The end stop of a manipulator's wrist is a clamped ring of two flat steel plates, each 3 mm thick and 16 mm apart. Both have a tab that points outward to a radius of 112 mm; it is 18 mm wide at the tip and widens to 68 mm at a radius of 58 mm. A round post swings against the flank of the lower tab only, near a radius of 100 mm, with 0.43 kN. This part must join the two tabs so that the upper one helps, and it must never be touched by the post itself. The ring doesn't turn with the post and stays indoors. Forty pieces cover a year.

The post pushes on one thin plate, off the middle of the pair, and would bend and twist it alone. A solid block between the tabs, welded to both, makes them act as one thick beam.

I saw it from S235 bar, 50 x 12 x 16 mm. The 16 mm fills the gap, so the block also sets the distance between the plates while they are welded. Its 50 mm covers most of the tab's length, from 58 to 108 mm radius, and so backs the place where the post lands.

At 12 mm wide it stays almost 5 mm inside the tab's edges even at its outer end. The post therefore meets the plate first, and a fillet weld fits along both sides. At 0.43 kN strength is no issue, and the block needs no machining. It is zinc-plated with the ring.

The part in CadQuery (millimetres):

```python
"""Wrist stop block. x = 0 is its outer end, at 108 mm radius, and the wrist's axis lies toward -x; z = 0 is the top of the lower plate."""

import cadquery as cq

RING_GAP = 16
WRIST_TAB_HALF = 9

length = 50
half = WRIST_TAB_HALF - 3

result = cq.Workplane("XY").center(-length / 2, 0).rect(length, 2 * half).extrude(RING_GAP)
```
